This part closes the top of a step-driven vacuum pump. It lets socket air in and used air out, and passes the wearer's weight from a rubber spring into the housing.

Heights are from the housing's lower edge. The cylinder is 50 mm in bore up to 84 mm, then a thread M54 × 1 runs from 86 to 91.5 mm, where a flat plate covers everything. Air arrives through a 4 mm hole in the plate's centre. It leaves through a notch in the housing's rim above 89.5 mm.

The piston's rubber face, a ring 32 mm in bore and 44 mm outside, rises to 79 mm. Its hollow stem has a 21 mm bore, open at the top, and moves between 67.5 and 77.5 mm. The spring stands in that bore, with its top at 62 mm, and pushes up with 1400 N; at proof 2240 N arrive.

Two check valves, each 6 mm in diameter and length, are given. Leftover air volume costs vacuum. Sweat comes with the air. 200 a year.

The spring's top lies 17 mm below the head's face, inside the stem, so the head needs a plunger to reach it. The plunger is 20.5 mm in diameter with an O-ring, and also shuts the bore. Otherwise 3 to 7 cm³ of air round the spring, depending on the stroke, would join the chamber.

I turn it from 6061 bar. The thread engages over 3.3 mm, from 86 mm to the chamfer under the head's top: 2240 / (π × 54 × 3.3 × 0.75) = 5.3 MPa. A 49.7 mm spigot with a second O-ring seals the cylinder.

The intake valve sits in the centre, under recesses for a 10 mm filter and a gasket pressed against the plate. From there a 3 mm port and a 2 mm cross hole open at the plunger's root. The exhaust valve sits 14 mm off centre, on the other side. Its air crosses the 1.5 mm gap above the head to the notch, kept apart from the intake by the gasket, which sits in a raised 20 mm boss. Two 3 mm holes take a face spanner.

CAD program (build123d, mm):

```python
"""Valve head."""

import math
from collections import namedtuple
from build123d import *

To = namedtuple("To", "x y r")
Blend = namedtuple("Blend", "x y r")
STROKE = 10
GROOVE_W = 2.7
GROOVE_DEEP = 1.65
CYLINDER_D = 50
ROD_BORE = 21
GLAND_THREAD = 54
HEAD_SEAT = 84
HEAD_TOP = 90
BUMPER_T = 3
BUMPER_Z = 66
HEAD_Z = BUMPER_Z + BUMPER_T + STROKE
PIN_HOLE_D, PIN_HOLE_DEEP, PIN_HOLE_R = 3, 4, 19  # for a face spanner
VALVE_D = 6
VALVE_FLOOR = 81
PORT_D = 3
EXHAUST_R = 14
INTAKE_D = 2
INTAKE_Z = 77.5
FILTER_D = 10
FILTER_T = 2
GASKET_D = 16
GASKET_Z = 89.9
BOSS_D = 20
BOSS_TOP = 91.2
PLUNGER_END, PLUNGER_SEAL_Z = 62, 64.7  # the head's plunger bears on the spring and shuts the stem's bore, so that no sweat gets in and the chamber has little dead room
HEAD_SEAL_Z = HEAD_Z + 2.4


def groove(r, root, z):
    """An O-ring groove round z, in a face of radius r."""
    return [(r, z - GROOVE_W / 2), (root, z - GROOVE_W / 2), (root, z + GROOVE_W / 2), (r, z + GROOVE_W / 2)]


def ring(r, z0, z1, edge=0.4):
    """A plain round face with both edges broken; edge < 0 for a bore."""
    return [(r - edge, z0), (r, z0 + abs(edge)), (r, z1 - abs(edge)), (r - edge, z1)]


SPIGOT_R = CYLINDER_D / 2 - 0.15
SEAL_ROOT_R = CYLINDER_D / 2 - GROOVE_DEEP
PLUNGER_R, PLUNGER_ROOT_R = ROD_BORE / 2 - 0.25, ROD_BORE / 2 - GROOVE_DEEP
HEAD_OUT = [(PLUNGER_R - 0.5, PLUNGER_END), (PLUNGER_R, PLUNGER_END + 0.5), *groove(PLUNGER_R, PLUNGER_ROOT_R, PLUNGER_SEAL_Z), (PLUNGER_R, HEAD_Z), (SPIGOT_R - 0.4, HEAD_Z), (SPIGOT_R, HEAD_Z + 0.4),
            *groove(SPIGOT_R, SEAL_ROOT_R, HEAD_SEAL_Z), (SPIGOT_R, HEAD_SEAT), *ring(GLAND_THREAD / 2, HEAD_SEAT, HEAD_TOP, 0.7), (BOSS_D / 2, HEAD_TOP), (BOSS_D / 2, BOSS_TOP)]
PORT_END = INTAKE_Z - INTAKE_D / 2
HEAD_IN = [(0, PORT_END), (PORT_D / 2, PORT_END), (PORT_D / 2, VALVE_FLOOR), (VALVE_D / 2, VALVE_FLOOR), (VALVE_D / 2, GASKET_Z - FILTER_T), (FILTER_D / 2, GASKET_Z - FILTER_T), (FILTER_D / 2, GASKET_Z),
           (GASKET_D / 2 + 0.5, GASKET_Z), (GASKET_D / 2 + 0.5, BOSS_TOP)]


def resolved(points):
    """An outline as (x, y, r): each point is reached by a line (r = 0) or by an arc."""
    out = []
    for k, p in enumerate(points):
        if isinstance(p, Blend):
            at = Vector(p.x, p.y)
            before, after = (at - Vector(*points[k - 1][:2])).normalized(), (Vector(*points[(k + 1) % len(points)][:2]) - at).normalized()
            turn = math.atan2(before.cross(after).Z, before.dot(after))
            a, b = at - before * (p.r * math.tan(abs(turn) / 2)), at + after * (p.r * math.tan(abs(turn) / 2))
            out += [(a.X, a.Y, 0), (b.X, b.Y, math.copysign(p.r, turn))]
        else:
            out.append((p[0], p[1], p[2] if len(p) > 2 else 0))
    return out


def backward(points):
    path = resolved(points)
    return [To(x, y, -r) for (x, y, _), r in zip(path[::-1], [0] + [p[2] for p in path[:0:-1]])]


def outline(points, plane=Plane.XZ):
    """The sketch that an outline encloses."""
    path, edges = resolved(points), []
    for (x0, y0, _), (x1, y1, r) in zip(path[-1:] + path, path):
        a, b = Vector(x0, y0), Vector(x1, y1)
        if (b - a).length > 1e-6:
            bulge = math.copysign(abs(r) - math.sqrt(max(r * r - (b - a).length ** 2 / 4, 0)), r)
            edges.append(Edge.make_three_point_arc(a, (a + b) / 2 + Vector(y1 - y0, x0 - x1).normalized() * bulge, b) if r else Edge.make_line(a, b))
    return plane * Face(Wire(edges))


def half_section(outside, inside=None):
    """The sketch of a turned piece: radius and height of its outside and its bore, both from the bottom up."""
    if not inside:
        return outline([*outside, (0, outside[-1][1]), (0, outside[0][1])])
    return outline([*outside, *[(0, outside[-1][1])] * (not inside[-1][0]), *backward(inside), *[(0, outside[0][1])] * (not inside[0][0])])


def drilled(d, depth, angle=140):
    """The half section of a hole that runs up from z = 0, with the drill's point."""
    return [(0, 0), (d / 2, 0), (d / 2, depth), (0, depth + d / 2 / math.tan(math.radians(angle / 2)))]


def pin_hole(y, top):
    """A hole for the face spanner, as a half section and its axis."""
    return outline(drilled(PIN_HOLE_D, PIN_HOLE_DEEP, 118), Plane((0, y, top), x_dir=(1, 0, 0), z_dir=(0, 1, 0))), Axis((0, y, 0), (0, 0, 1))


with BuildPart() as head:
    revolve(half_section(HEAD_OUT, HEAD_IN), Axis.Z)
    with Locations((EXHAUST_R, 0, HEAD_TOP)):
        CounterBoreHole(PORT_D / 2, VALVE_D / 2, HEAD_TOP - VALVE_FLOOR, HEAD_TOP - HEAD_Z)
    # The intake opens into the chamber at the plunger's root, opposite the exhaust
    with BuildSketch(Plane.YZ):
        with Locations((0, INTAKE_Z)):
            Circle(INTAKE_D / 2)
    extrude(amount=-ROD_BORE, mode=Mode.SUBTRACT)
    for y in (-PIN_HOLE_R, PIN_HOLE_R):
        revolve(*pin_hole(y, HEAD_TOP), mode=Mode.SUBTRACT)

result = head.part
```
